- Stops a catalyst cartridge from rattling in its two horizontal tracks, by pressing it onto the lower one.
- Datum: the upper track's underside. The cartridge's top edge runs 6 mm below it; the track is 22 mm deep, and 25 mm under the cover at its far end.
- The cartridge weighs 7.6 N and slides out lengthwise. Its end must find its own way back under the part.
- Pressing force: 2 to 8 N. Pulling the cartridge out should take less than 10 N.
- When the user lifts the handle, the cartridge tips and may rise until something stops it. That must not bend the part for good.
- Damp hydrogen mixture at room temperature.
- Yearly need: 100.

The space is 6 mm high, so I use a low leaf of hard 301 strip, 0.76 x 11 mm, cut by laser and folded. A 22 mm foot takes two M3 screws under the track.

The arm is 30 mm long at 11°, which doubles as the lead-in for the returning cartridge. Its crest stands 6.4 mm high, so it is pressed back 0.4 mm. At 3 x 193,000 x 0.40/30³ = 8.6 N/mm that gives about 3 N. With friction of 0.3, pulling takes 0.3 x (2 x 3 + 7.6) = 4 N.

The tip folds back towards the track and ends 2.3 mm from it. If the cartridge is lifted, the tip lands after roughly 1.8 mm and stops the arm near 450 MPa, well within hard strip.

The weak point is height: 0.1 mm changes the force by 0.9 N, so each one is checked against its track.

The model, in FreeCAD:

```python
"""Cartridge spring. Lies under the upper track and presses the cartridge onto the lower one.
Drawn upside down: z = 0 is the upper track's underside, and z points down to the cartridge."""

from math import cos, radians, sin, tan
import FreeCAD as App
import Part
from FreeCAD import Vector

SPRING_T, SPRING_W, SPRING_R, SPRING_FOOT, SPRING_FLANK = 0.76, 11, 3.2, 22, 30
SPRING_HOLES, M3_CLEAR = [(-6, 0), (-16, 0)], 3.4
CARTRIDGE_LEAF = (30, 11.1, 7)


def polar(r, angle):
    return Vector(r * cos(radians(angle)), 0, r * sin(radians(angle)))


def beside(points, distance):
    """A polyline moved to its left."""
    lefts = [Vector(0, -1, 0).cross(b - a).normalize() for a, b in zip(points, points[1:])]
    return [p + (m + n) * (distance / (1 + m.dot(n))) for p, m, n in zip(points, lefts[:1] + lefts, lefts + lefts[-1:])]


def round_corner(before, point, after, radius):
    """Start, middle and end of the arc that rounds a corner."""
    back, ahead = (before - point).normalize(), (after - point).normalize()
    half_turn = (-back).getAngle(ahead) / 2
    setback = radius * tan(half_turn)
    middle = point + (back + ahead).normalize() * (radius / cos(half_turn) - radius)
    return point + back * setback, middle, point + ahead * setback


def folded(points, length, t, radii):
    """A folded sheet that lies left of the points, with the given inside radii."""
    near, far = points, beside(points, t)
    near_arcs, far_arcs = [], []
    for i, r in enumerate(radii, 1):
        turns_left = (near[i] - near[i - 1]).cross(near[i + 1] - near[i]).y < 0
        near_r, far_r = (r + t, r) if turns_left else (r, r + t)
        near_arcs.append(round_corner(near[i - 1], near[i], near[i + 1], near_r))
        far_arcs.append(round_corner(far[i + 1], far[i], far[i - 1], far_r))

    edges = []
    position = near[0]
    for start, middle, end in near_arcs:
        edges.append(Part.LineSegment(position, start).toShape())
        edges.append(Part.Arc(start, middle, end).toShape())
        position = end
    edges.append(Part.LineSegment(position, near[-1]).toShape())
    edges.append(Part.LineSegment(near[-1], far[-1]).toShape())
    position = far[-1]
    for start, middle, end in reversed(far_arcs):
        edges.append(Part.LineSegment(position, start).toShape())
        edges.append(Part.Arc(start, middle, end).toShape())
        position = end
    edges.append(Part.LineSegment(position, far[0]).toShape())
    edges.append(Part.LineSegment(far[0], near[0]).toShape())

    sheet = Part.Face(Part.Wire(edges)).extrude(Vector(0, length, 0))
    return sheet.translated(Vector(0, -length / 2, 0))


def pierce(shape, where, d, reach=7):
    return shape.cut([Part.makeCylinder(d / 2, 2 * reach, Vector(x, y, -reach)) for x, y in where])


def leaf_spring(arm, angle, tip):
    crest = polar(arm, angle)
    points = [Vector(-SPRING_FOOT, 0, 0), Vector(0, 0, 0), crest, crest + polar(tip, -SPRING_FLANK)]
    spring = folded(points, SPRING_W, SPRING_T, [SPRING_R] * 2)
    return pierce(spring, SPRING_HOLES, M3_CLEAR)


result = leaf_spring(*CARTRIDGE_LEAF)
Part.show(result)
```
